- Closes the back of an insulated oven door, facing the chamber. Need: 450 a year.
- Datum: middle of the door. The shell round it is 1137 x 542 mm inside.
- It lies on a steel carrier: two beams 38 mm high at z ±135, and an upright bar at either side.
- A rubber lip round the chamber's mouth touches it along a rectangle of about 935 x 415 mm. No room air may pass inside that line.
- Four spring cups, 22 mm in diameter, stand through it at x ±437, z ±135.
- A window frame of 390 x 184 mm, R63, moves in and out through its middle.
- Two rubber buffers, 25 mm in diameter, stop the door at x 549, z ±135. An inductive sensor looks for metal at x 510, z 150, from 5 mm away.
- A plate at an estimated 150 °C hangs 8.5 mm in front of it. Opened, it is next to the load, so no copper, zinc or paint.

A flat sheet is enough here, because the carrier gives the stiffness. It is laser cut from 1.21 mm stainless 304 and left bare: hot, close to the load and with paint and zinc excluded, it should need no coating.

The buffers strike where the beams and the side bar back the sheet, so closing the door does not dent it. The sensor sees plain sheet.

All openings lie inside the rubber lip's line. The outermost, at the cups, end 450 mm from the middle, and the lip touches at about 467 mm. The lip therefore runs on unbroken metal.

Whole metal under the lip is not enough to keep room air out. The gap round the sheet's edge, 1.5 to 1.9 mm wide, lies outside the lip: left open, it lets air in behind the sheet, and the 3 mm gap round the window frame lets it out again inside the lip's line. The frame has to move, so the edge is what gets sealed: a bead of neutral-curing silicone, good for 200 °C, fills the edge gap all round, flush with the sheet. It is run last, once the carrier is shimmed and screwed into the shell, because the 1.9 mm shim at the latch side goes in by the same gap. The shim stays there and fills the gap for 110 mm, flush with the sheet but not airtight, so the bead runs on over its end, about 1 mm proud, and covers the joints on both sides of it.

The cup holes are 25 mm, and the window opening is 396 x 190 mm, which leaves the moving frame 3 mm all round.

At 1133 x 539 mm the sheet has 1.9 mm at each side and 1.5 mm at top and bottom to enter the shell. It is symmetrical both ways, so it cannot be fitted wrongly.

CAD program (OpenSCAD, mm):

```openscad
// Door liner. Silicone fills the gap between its edge and the shell, after the shim is in, and covers the shim's end.

$fn = 96;

LIGHT = 1.21;
SKIN = 1.52;
PANEL_T = 1.9;
HALF = 570;
FRAME_X = HALF - SKIN;
DOOR_H = 545;
WINDOW_W = 320;
WINDOW_H = 114;
WINDOW_R = 28;
RETAINER_RIM = 35;
BEAM_Z = 135;
LINER_GAP = 3;
SHIM_T = PANEL_T;
SPRING_X = 437;
SPRINGS = [for (x = [-SPRING_X, SPRING_X], z = [-BEAM_Z, BEAM_Z]) [x, z]];
CUP_D = 22;

module window(grow) {
    offset(r = WINDOW_R + grow)
        square([WINDOW_W - 2 * WINDOW_R, WINDOW_H - 2 * WINDOW_R], center = true);
}

module discs(d, places) {
    for (p = places)
        translate(p) circle(d = d);
}

translate([0, LIGHT, 0])
    rotate([90, 0, 0])
        linear_extrude(LIGHT)
            difference() {
                square([2 * (FRAME_X - SHIM_T), DOOR_H - 2 * SKIN - LINER_GAP], center = true);
                window(RETAINER_RIM + LINER_GAP);
                discs(CUP_D + LINER_GAP, SPRINGS);
            }
```
